- Drives the bronze worm wheel in the wrist gearbox of a robot's arm.
- Wheel: module 1.5, 40 teeth, 14 mm wide, made for a right-hand single-start worm of 18 mm reference diameter at 39.15 mm centres.
- Datum: the wheel's axis, z along the worm toward the motor.
- Angular contact bearings: 10 × 26 × 8 from z = -35 to -27, and 12 × 28 × 8 from 29.5 to 37.5.
- Motor: 8 mm shaft with a 2 mm key, reaching in from z = 41 to 23.5; 4.4 N m.
- The worm goes in from the motor's side, through a 26.5 mm bore.
- Peak load: 80 N m at the wheel. About 150 rpm, in grease.
- 60 a year.

At 80 N m the wheel pushes the worm along its axis with 80 / 0.030 = 2.7 kN, while the flanks slide. Soft steel would wear, so I take 16MnCr5. It is turned with its thread, the keyway is slotted, and then it is case hardened. Hardening distorts a little, so the journals are ground afterwards. The flanks are only polished.

The thread is 26 mm long. At the pitch line, contact ends 9.5 mm either side of the middle, so this covers it. The tip diameter of 21 mm passes easily through the bore. On both sides the shaft drops to 13.9 mm, just under the thread's root, so that the tool runs out freely. The shoulders from there down to the 10 and 12 mm journals take the thrust into the bearings.

The motor's shaft plugs straight into a 17 mm deep bore, which saves a coupling. That leaves 2 mm of wall under the 12 mm bearing, and 1 mm over the keyway.

The model, in build123d:

```python
"""Small worm."""

import math
from typing import NamedTuple
from build123d import *

HAND_PLATE = 6


class Gearhead(NamedTuple):
    """Mounting sizes of a planetary gearmotor."""
    body: float
    flange: float
    pilot: float
    hole_pitch: float
    screw: float
    shaft: float
    shaft_length: float
    key: float


class WormSet(NamedTuple):
    """A single-start worm with its wheel, and the box round them."""
    module: float
    teeth: int
    worm_d: float
    face: float
    centres: float
    thread: float = 0  # half length
    gearhead: Gearhead = None
    worm_bearing: str = ""
    far_bearing: str = ""  # smaller, so that it passes freely down the bore
    bearing: str = ""
    radius: float = 0
    top: float = 0
    room: float = 0
    pilot: float = 0
    flange: float = 0
    wheel_screws: tuple = ()  # thread, circle, length
    end_screws: tuple = ()
    bore: float = 0
    hub: tuple = ()  # boss, circle of the outer screws, flange, thickness of the fork's plate
    lid_screws: tuple = ()
    wheel_dowels: int = 0

    @property
    def lead_angle(self):
        return math.degrees(math.asin(self.module / self.worm_d))

    @property
    def lead(self):
        return round(math.pi * self.module / math.cos(math.radians(self.lead_angle)), 3)

    @property
    def tip_r(self):
        return round(self.teeth * self.lead / math.tau + self.module, 2)


HEAD_32 = Gearhead(32, 34, 28, 28, 3, 8, 17.5, 2)
SMALL = WormSet(1.5, 40, 18, 14, 39.15, 13, HEAD_32, "7001", "7000", "6806", 41, 60, 67, 33, 52, (4, 44, 20), (4, 21), 10, (34, 47, 58, HAND_PLATE), ((20, 54), (34.5, 19), (24, -28.5)), 2)
FAR_WALL = 6
BEARINGS = {"6001": (12, 28, 8), "6903": (17, 30, 7), "6008": (40, 68, 15), "6806": (30, 42, 7), "6809": (45, 58, 7), "6810": (50, 65, 7),
            "6803": (17, 26, 5), "7000": (10, 26, 8), "7001": (12, 28, 8), "7002": (15, 32, 9), "7003": (17, 35, 10), "RB6013": (60, 90, 13)}
SHIM = 0.5  # picked at assembly, to take the end play out of the worm's bearings
Z = Vector(0, 0, 1)
CUT = Mode.SUBTRACT


def frame(origin, z_dir, x_dir=None):
    return Plane(origin=origin, x_dir=x_dir, z_dir=z_dir).location


def facing(way, points):
    """Places on a face that looks along way."""
    return [frame(point, way) for point in points]


def below(z, points=((0, 0),)):
    return facing(-Z, [(x, y, z) for x, y in points])


def outline(corners, z=0, plane=Plane.XY):
    """A polygon; a third number rounds that corner."""
    ends = []
    for before, (x, y, *r), after in zip(corners[-1:] + corners[:-1], corners, corners[1:] + corners[:1]):
        p = Vector(x, y)
        u, v = (Vector(before[:2]) - p).normalized(), (Vector(after[:2]) - p).normalized()
        half, r = math.radians(u.get_angle(v)) / 2, sum(r)
        ends.append((p + u * r / math.tan(half), p + (u + v).normalized() * (r / math.sin(half) - r), p + v * r / math.tan(half)))
    return closed(ends, plane.offset(z))


def closed(arcs, plane):
    edges = [Edge.make_three_point_arc(*arc) for arc in arcs if (arc[0] - arc[2]).length > 1e-6]
    edges += [Edge.make_line(a[2], b[0]) for a, b in zip(arcs, arcs[1:] + arcs[:1]) if (a[2] - b[0]).length > 1e-6]
    face = Face(Wire(edges))
    return plane.location * (face if face.normal_at().Z > 0 else -face)


def oblong(x0, x1, y0, y1, z=0, r=0, plane=Plane.XY):
    return outline([(x0, y0, r), (x1, y0, r), (x1, y1, r), (x0, y1, r)], z, plane)


def chamfered(corners):
    """A half section (r, z); a third number chamfers that corner."""
    points = []
    for before, (r, z, *c), after in zip(corners[-1:] + corners[:-1], corners, corners[1:] + corners[:1]):
        p = Vector(r, z)
        points += [tuple(p + (Vector(q[:2]) - p).normalized() * c[0])[:2] for q in (before, after)] if c else [(r, z)]
    return points


def turned(*corners, mode=Mode.ADD):
    revolve(outline(chamfered(list(corners)), plane=Plane.XZ), Axis.Z, mode=mode)


def sink(places, section):
    """Cuts a round hole of that section (r, depth) at each place."""
    tool = Solid.revolve(outline([(0, 0), *((r, -depth) for r, depth in section), (0, -section[-1][1])], plane=Plane.XZ), 360, Axis.Z)
    with Locations(*places):
        add(tool, mode=CUT)


def centre_hole(places):
    """60 degrees, for the lathe's tailstock and the grinder."""
    sink(places, [(1.5, 0), (0.05, 2.5)])


def keyway(width, reach, z0, z1, count=1):
    """DIN 6885 keyways in a bore, the first toward +x."""
    with PolarLocations(0, count):
        add(Solid.extrude(oblong(0, reach, -width / 2, width / 2, z0), Z * (z1 - z0)), mode=CUT)


def worm_groove(worm):
    """Half widths of a worm's groove at its root and pitch line."""
    half = worm.lead / 4 + 0.03 * worm.module
    return half - 1.25 * worm.module * math.tan(math.radians(20)), half


def worm_thread(worm):
    """A right-hand ZA thread whose groove lies on +x at z = 0."""
    root, out, floor = worm.worm_d / 2 - 1.25 * worm.module, worm.worm_d / 2 + 1.1 * worm.module, worm_groove(worm)[0]
    mouth = floor + (out - root) * math.tan(math.radians(20))
    section = outline([(root, -floor), (out, -mouth), (out, mouth), (root, floor)], plane=Plane.XZ)
    one_turn = Solid.sweep(section, Wire([Edge.make_helix(worm.lead, worm.lead, worm.worm_d / 2)]), is_frenet=True)
    turns = math.ceil(worm.thread / worm.lead + 0.3)
    for k in range(-turns, turns):
        add(Pos(0, 0, k * worm.lead) * one_turn, mode=CUT)


def make_worm(worm, start, journal, end, seat):
    """From start to end, with a journal (diameter, length) at the start and one at the motor's end."""
    tip, neck, head = worm.worm_d / 2 + worm.module, worm.worm_d / 2 - 1.25 * worm.module - 0.2, worm.gearhead
    depth = head.shaft * 1.5 + 5
    motor_end = [(neck, end - seat[1]), (seat[0] / 2, end - seat[1]), (seat[0] / 2, end, 0.5)]
    with BuildPart() as part:
        turned((0, start), (journal[0] / 2, start, 0.5), (journal[0] / 2, start + journal[1]), (neck, start + journal[1]), (neck, -worm.thread), (tip, -worm.thread, worm.module),
               (tip, worm.thread, worm.module), (neck, worm.thread), *motor_end, (head.shaft / 2, end, 0.3), (head.shaft / 2, end - depth), (0, end - depth))
        worm_thread(worm)  # case hardened, and polished instead of ground
        centre_hole(below(start))
        keyway(head.key, head.shaft / 2 + head.key / 2, end - head.shaft * 1.5 + 0.5, end)
    return part.part


def worm_journals(box):
    """Diameter and length of the m5 seats for a worm's far and near bearing."""
    return [(BEARINGS[size][0] + 0.01, BEARINGS[size][2]) for size in (box.far_bearing, box.worm_bearing)]


box = SMALL
reach = SMALL.radius

far, near = worm_journals(box)

result = make_worm(box, FAR_WALL - box.radius, far, reach - 3 - SHIM, near)
```
